A removable wall panel with six air nozzles weighs about 10 kg. It needs a stiffener on its back that also holds it up while its screws are out, and lets one person take it off. 800 a year.

Datum: middle of the panel's back face; x across, y up, z away from the passage.
- Nozzle cups, 112 across, sit at x = ±125, y = 0 and ±300.
- The fixed wall, 1.2 thick, has its front face at z = 3.6. Its opening is 630 wide and runs from y = -440 to 389.8. Above is a bar 20 high, then a slot 93 wide from y = 409.8 to 433.8.
- Behind, an air filter begins at z = 58.6.
- The panel's top edge is at y = 475. Another panel begins 5 above it, with its face flush.
- Air pushes the panel toward the passage with 375 Pa. Screws hold it all round, with one at the middle of head and sill.
- Clean air flows past; wiped with isopropanol.

The free strip between the nozzle cups is 138 mm wide, so the stiffener runs upright there: a channel 50 wide and 25 deep, 790 long, in 1.2 mm stainless. Its web is spot welded to the panel. If it carries half of the air's push over the 630 mm wide opening, it bows under 1 mm between the screws at head and sill.

The channel's legs stop at y = 370, below the bar. The web alone runs on, in front of the bar, and becomes a hook. The hook reaches back through the slot to z = 22 and turns down 12 mm behind the bar. Its underside is at y = 410, 0.2 above the bar, so the screws place the panel and the hook takes over when they are out.

To remove the panel, it is drawn forward, clear of the panel above, and lifted 12 mm, which the 24 mm slot allows. The hook is 90 wide in a slot of 93, so the panel hangs level. One laser-cut blank, bent, makes rib and hook together.

The part in OpenSCAD (millimetres):

```openscad
// Panel rib. Its web runs on into a hook, which carries the panel while the screws are out. The panel is drawn forward, and then lifted off.

$fn = 96;

SHEET = 1.2;
RIB = [50, 25];  // width and depth
RIB_Y = [-420, 370];  // its ends, from the panel's middle
HOOK = [90, 22, 12];  // at the rib's head: width, reach and drop
HOOK_Y = 410;  // the height of its underside
eps = 0.01;

width = HOOK[0];
reach = HOOK[1];
drop = HOOK[2];
top = HOOK_Y + SHEET;

// The unit normal on the left of the way from a to b.
function left(a, b) = let (way = (b - a) / norm(b - a)) [-way.y, way.x];

// The arc about a left-hand corner, at a distance side from the sheet's outer face.
function bend(a, spot, b, radius, side) =
    let (
        before = left(a, spot),
        after = left(spot, b),
        centre = spot + radius * (before + after) / (1 + before * after),
        start = atan2(before.y, before.x),
        turn = atan2(cross(before, after), before * after),
        steps = ceil($fn * turn / 360)
    )
    [for (i = [0:steps])
        let (angle = start + turn * i / steps)
        centre - (radius - side) * [cos(angle), sin(angle)]];

// One face of the sheet, from end to end.
function face(points, radius, side) =
    let (last = len(points) - 1)
    [
        points[0] + side * left(points[0], points[1]),
        for (i = [1:last - 1])
            each bend(points[i - 1], points[i], points[i + 1], radius, side),
        points[last] + side * left(points[last - 1], points[last])
    ];

// The section of formed sheet. Its outer face runs through the points, with the metal on its left; all corners turn left, with an inside radius of t.
module strip(points, t = SHEET) {
    outer = face(points, 2 * t, 0);
    inner = face(points, 2 * t, t);
    polygon(concat(outer, [for (i = [len(inner) - 1:-1:0]) inner[i]]));
}

// A folded channel along y: its web lies on z = 0 and its legs point up.
module channel(width, depth, length, t = SHEET) {
    rotate([90, 0, 0])
        linear_extrude(height = length, center = true)
            strip([[-width / 2, depth], [-width / 2, 0], [width / 2, 0], [width / 2, depth]], t);
}

module hook() {
    rotate([90, 0, 90])
        linear_extrude(height = width, center = true)
            strip([[top - reach, 0], [top, 0], [top, reach], [top - drop, reach]]);
}

// The web between the rib and the hook.
module neck() {
    neck_width = RIB[0] - 4 * SHEET;
    translate([-neck_width / 2, RIB_Y[1] - eps, 0])
        cube([neck_width, top - reach - RIB_Y[1] + 2 * eps, SHEET]);
}

union() {
    translate([0, (RIB_Y[0] + RIB_Y[1]) / 2, 0])
        channel(RIB[0], RIB[1], RIB_Y[1] - RIB_Y[0]);
    neck();
    hook();
}
```
